- Four of these hang a suction head under a robot's tool flange; 800 a year.
- Upper neighbour: the flange adapter's flat underside. Lower neighbour: a 12 mm aluminium plate on the head, whose top is 116 mm below. Both have 9 mm holes in line, at the corners of a 73 × 42 mm rectangle, and screws come from outside through both. The lower screws start inside the head, and pass a 1 mm sealing washer and 38 mm of the head before the plate.
- Load on each: up to 700 N of pull or push, and 50 N sideways, as a 25 kg sack is swung.
- A hose elbow and a switch stand between the posts and the edge of the head, so the posts should be slim.
- Every gram counts against the robot's payload.

Two faces 116 mm apart and a screw from each side call for a plain round post with a thread in each end. Bright bar of 6061-T6 keeps it light, and needs only facing to length, drilling and tapping. Equal lengths matter most, since four posts share one head.

The screws fix the diameter, not the sack. An M8 tightened to 24 N m pulls with 17 kN. On the ring between an 8 mm thread and a 16 mm outside, that is 113 MPa. A 12 mm post would see about 270 MPa, right at the alloy's yield. The sack adds 5 MPa of pull and about 8 MPa of bending.

The threads are 17.5 mm deep at the top and 16.5 mm at the foot. The screws fill 15 and 14 mm of that, a little under two diameters. That is enough in this aluminium: 17 kN shears the shorter thread with about 70 MPa, and the alloy bears some 200. The post is tumbled and left bare.

The model, in build123d:

```python
"""Head post. It is drawn upside down: z runs down from the tool flange's face,
so the post's top is at z = 14 and its foot at z = 130."""

import math
from dataclasses import dataclass, replace
from build123d import *

R18, R14, R38, G1 = 9.73, 13.16, 16.66, 33.25  # pipe threads R1/8, R1/4, R3/8, G1
PITCH = {3: 0.5, 4: 0.7, 5: 0.8, 6: 1, 8: 1.25, 10: 1.5, 12: 1.75, 16: 2, 20: 2.5, R18: 0.907, R14: 1.337, R38: 1.337, G1: 2.309}
TAP_DRILL = {3: 2.5, 4: 3.3, 5: 4.2, 6: 5, 8: 6.8, 10: 8.5, 12: 10.2, 16: 14, 20: 17.5, R18: 8.8, R14: 11.8, R38: 15.25, G1: 31}
CLEARANCE = {3: 3.4, 4: 4.5, 5: 5.5, 6: 6.6, 8: 9, 10: 11, 12: 13.5, 16: 17.5, 20: 22}
COUNTERBORE = {4: 8, 5: 10, 6: 11, 8: 15, 10: 18, 12: 20, 16: 26, 20: 36}
LEAD = 0.5  # lead-in chamfer of seats, spigots and shaft ends
CENTRE = [(0, 0)]


def face(way, x=0, y=0, z=0):
    """The plane through a point that looks along a named axis."""
    out = Vector(*(float(way[1] == axis) for axis in "XYZ")) * (1 if way[0] == "+" else -1)
    return Plane((x, y, z), (0, 1, 0) if way[1] == "X" else (1, 0, 0), out)


def ring(circle, angles):
    return [(circle / 2 * math.cos(math.radians(a)), circle / 2 * math.sin(math.radians(a))) for a in angles]


@dataclass
class Holes:
    """Round cuts down from a mouth. kind: through, tap, ream, flat (a flat floor) or seat (a finished bore)."""
    mouth: Plane
    spots: list
    d: float
    depth: float
    kind: str = "through"
    thread: float = 0  # tapped depth; the whole depth in a through hole
    core: float = 0  # diameter that is open already
    lead: float = 0
    slope: int = 45  # of the lead-in, from the axis
    fine: float = 0  # pitch, where it isn't the usual one

    @property
    def pitch(self):
        return self.fine or PITCH[self.d]

    @property
    def tap_drill(self):
        return self.d - self.fine if self.fine else TAP_DRILL[self.d]

    def at(self, place):
        return replace(self, mouth=Plane(place * self.mouth.location))

    @property
    def facing(self):
        """The same holes in the piece that lies on the mouth."""
        return replace(self, mouth=Plane(self.mouth.origin, self.mouth.x_dir, -self.mouth.z_dir), spots=[(u, -v) for u, v in self.spots])

    def places(self, frame=Location()):
        return [frame * self.mouth.location * Pos(u, v) for u, v in self.spots]


@dataclass
class Flat:
    """A milled floor with a rounded outline, and the height of metal over it."""
    floor: Plane
    corners: list
    depth: float


@dataclass
class Screws:
    """A pattern of screws; the joint face looks toward their heads.
    All are of grade 12.9 and are set by torque in medium thread locker.
    On or in aluminium they get less: M4 2, M5 4, M6 7 and M8 24 N m. An M8 then pulls 17 kN, which is 150 MPa under its washer."""
    joint: Plane
    spots: list
    size: int
    length: int
    grip: float
    sunk: float = 0  # depth of the counterbores
    wall: float = 0  # thickness, where the thread goes right through
    washer: float = 0

    def at(self, place):
        return replace(self, joint=Plane(place * self.joint.location))

    def places(self, *frames):
        return [place * Pos(Z=self.washer) for frame in frames or [Location()] for place in self.clear.places(frame)]

    @property
    def clear(self):
        return Holes(self.joint.offset(self.grip), self.spots, CLEARANCE[self.size], self.grip)

    @property
    def sinks(self):
        return Holes(self.joint.offset(self.grip + self.sunk), self.spots, COUNTERBORE[self.size], self.sunk, "flat")

    @property
    def tapped(self):
        thread = self.wall or self.length - self.grip - self.washer + 2 * PITCH[self.size]
        return Holes(self.joint, self.spots, self.size, self.wall or thread + 2 * PITCH[self.size], "tap", thread)


@dataclass
class Turned:
    """A round piece along z from its start: runs of (diameter, end) outside and inside."""
    start: float
    outside: list
    inside: list = ()

    @property
    def end(self):
        return self.outside[-1][1]

    def line(self, way):
        """(diameter, z) along the outside (1) or the bore (-1), with a lead-in at every sharp edge."""
        runs, points, z = self.outside if way > 0 else self.inside, [], self.start
        for k, (d, end) in enumerate(runs):
            steps = [way * (d - runs[i][0]) / 2 if 0 <= i < len(runs) else math.inf for i in (k - 1, k + 1)]
            first, last = (step > 2 * LEAD for step in steps)
            points += [(d - way * 2 * LEAD, z), (d, z + LEAD)] if first else [(d, z)]
            points += [(d, end - LEAD), (d - way * 2 * LEAD, end)] if last else [(d, end)]
            z = end
        return points or [(0, self.start), (0, self.end)]


POST_SPOTS = ring(84, (30, 150, 210, 330))
POST_START = 14
POST_END = 130
POST_TOP_SCREWS = Screws(face("-Z", z=POST_START), POST_SPOTS, 8, 20, 5, sunk=9)
POST_FOOT_SCREWS = Screws(face("+Z", z=POST_END), POST_SPOTS, 8, 65, 51)  # their heads lie in the suction room, on sealing washers
POST = Turned(POST_START, [(16, POST_END)])
POST_THREADS = [replace(screws.tapped, spots=CENTRE) for screws in (POST_TOP_SCREWS, POST_FOOT_SCREWS)]


def path_of(corners):
    """Round a polygon of (u, v) or (u, v, radius): each point, with the radius of the arc that ends there (+ turns left)."""
    path = []
    for before, corner, after in zip(corners[-1:] + corners[:-1], corners, corners[1:] + corners[:1]):
        here, radius = Vector(corner[:2]), corner[2] if len(corner) > 2 else 0
        back, ahead = ((Vector(other[:2]) - here).normalized() for other in (before, after))
        reach = radius / math.tan(math.radians(back.get_angle(ahead)) / 2)
        path.append((here + back * reach, 0))
        if radius:
            path.append((here + ahead * reach, math.copysign(radius, ahead.cross(back).Z)))
    return [(point, radius) for (last, _), (point, radius) in zip(path[-1:] + path[:-1], path) if (point - last).length > 1e-6]


def outline(corners, plane=Plane.XY):
    """The sketch of a rounded polygon."""
    path, edges = path_of(corners), []
    for (a, _), (b, radius) in zip(path[-1:] + path[:-1], path):
        if radius:
            chord = b - a
            bulge = math.copysign(abs(radius) - math.sqrt(max(radius ** 2 - chord.length ** 2 / 4, 0)), radius)
            edges.append(Edge.make_three_point_arc(a, (a + b) / 2 + Vector(chord.Y, -chord.X).normalized() * bulge, b))
        else:
            edges.append(Edge.make_line(a, b))
    return plane * Face(Wire(edges))


def prism(corners, plane, height, mode=Mode.ADD):
    extrude(outline(corners, plane), height, dir=plane.z_dir, mode=mode)


def spun(points, plane=Plane.XY):
    """The solid of a half section of (diameter, height) or (diameter, height, radius) about a plane's normal."""
    half = outline([(d / 2, *rest) for d, *rest in points], Plane(plane.origin, plane.x_dir, -plane.y_dir))
    return Solid.revolve(half, 360, Axis(plane.origin, plane.z_dir))


def turn(points, plane=Plane.XY, mode=Mode.ADD):
    add(spun(points, plane), mode=mode)


def turn_steps(blank):
    turn(blank.line(1) + blank.line(-1)[::-1])


def hole_section(holes):
    d, depth = holes.d, holes.depth
    if holes.kind == "ream" or holes.kind == "tap" and holes.thread < depth:
        pilot, full, depth = (holes.tap_drill, holes.thread, depth) if holes.kind == "tap" else (d - 0.2, depth, depth + 1)
        return [(0, 0), (d, 0), (d, -full), (pilot, -full), (pilot, -depth), (0, -depth - pilot / 2 * math.tan(math.radians(20)))]
    mouth = [(d + 2 * holes.lead, 0), (d, -holes.lead / math.tan(math.radians(holes.slope)))] if holes.lead else [(d, 0)]
    return [(0, 0), *mouth, (d, -depth), (0, -depth)]


def cut(*features):
    """Takes machined features out of the piece being built."""
    for feature in features:
        if isinstance(feature, Flat):
            prism(feature.corners, feature.floor, feature.depth, Mode.SUBTRACT)
        else:
            add([spun(hole_section(feature), Plane(place)) for place in feature.places()], mode=Mode.SUBTRACT)


def turned(blank, *features):
    with BuildPart() as piece:
        turn_steps(blank)
        cut(*features)
    return piece.part


result = turned(POST, *POST_THREADS)
```
